Users of a benchtop plasma cleaner choose off or one of three power levels by turning a rotary switch, 30° a step against about 0.1 N m, and need a knob that shows the setting; 300 a year. Measured from the front panel's face, the switch's 6 mm shaft ends at 16 and has a flat 0.5 deep over its last 10, on the side away from the mark to be pointed at; round it stand a threaded bush of 10 up to 4 and a nut, 14 across flats, up to 2.5. The panel's ticks begin 15.5 from the shaft's centre and must stay visible.

A knob for finger and thumb has to hide the nut, stay off the panel and point clearly. It is turned from 6061, fluted, engraved and anodised; 300 a year would not repay a mould.

The grip is 21 across, so 0.1 N m takes 0.1 / 0.021 = 5 N from each finger, and twelve flutes 0.8 deep keep them from slipping. A 28 mm skirt ends 1.5 inside the ticks.

The back stands 1 off the panel. A recess 18 wide and 3.5 deep clears the nut's corners by 0.9 and the bush's end by 0.5. The shaft's socket is 15 deep, which takes the shaft to its tip.

An M3 set screw 10 above the back meets the middle of the flat. It enters between two flutes, opposite the engraved pointer line, so the flat also sets the pointer's direction.

The part in CadQuery (millimetres):

```python
"""Level knob. Its back is z = 0, 1 off the panel's face. The pointer line runs along +y, opposite the set screw."""

import cadquery as cq

PANEL_X = 101
SHEET_T = 1.5
WALL_X = PANEL_X - SHEET_T  # outer face of the front wall
WALL_IN = WALL_X - SHEET_T
SHAFT_D = 6
SHAFT_L = 19
LEVEL_KNOB_X, LEVEL_KNOB_D, LEVEL_SKIRT_D, LEVEL_KNOB_H, LEVEL_SCREW_H = PANEL_X + 1, 21, 28, 18, 10
LEVEL_SKIRT_H, LEVEL_SKIRT_TOP, LEVEL_EDGE_R = 3, 5, 1.5
LEVEL_RECESS_D, LEVEL_RECESS_H, LEVEL_SOCKET = 18, 3.5, WALL_IN + SHAFT_L - LEVEL_KNOB_X
FLUTES, FLUTE_D, FLUTE_DEPTH, FLUTE_FROM, POINTER_W, POINTER_FROM, ENGRAVED = 12, 6, 0.8, 6, 1, 2.5, 0.3

r, skirt = LEVEL_KNOB_D / 2, LEVEL_SKIRT_D / 2

knob = (
    cq.Workplane("XZ")
    .polyline([(0, 0), (skirt, 0), (skirt, LEVEL_SKIRT_H), (r, LEVEL_SKIRT_TOP), (r, LEVEL_KNOB_H), (0, LEVEL_KNOB_H)])
    .close()
    .revolve(360, (0, 0), (0, 1))
    .faces(">Z")
    .edges()
    .fillet(LEVEL_EDGE_R)
)

flutes = (
    cq.Workplane("XY", origin=(0, 0, FLUTE_FROM))
    .polarArray((LEVEL_KNOB_D + FLUTE_D) / 2 - FLUTE_DEPTH, 180 / FLUTES, 360, FLUTES)
    .circle(FLUTE_D / 2)
    .extrude(LEVEL_KNOB_H)
)
recess = cq.Workplane("XY").circle(LEVEL_RECESS_D / 2).extrude(LEVEL_RECESS_H)
socket = cq.Workplane("XY").circle(SHAFT_D / 2).extrude(LEVEL_SOCKET)
screw = cq.Workplane("XZ", origin=(0, 0, LEVEL_SCREW_H)).circle(3 / 2).extrude(r)
pointer = (
    cq.Workplane("XY", origin=(0, 0, LEVEL_KNOB_H))
    .center(0, r)
    .slot2D(2 * (r - POINTER_FROM) + POINTER_W, POINTER_W, 90)
    .extrude(-ENGRAVED)
)

result = knob.cut(flutes).cut(recess).cut(socket).cut(screw).cut(pointer)
```
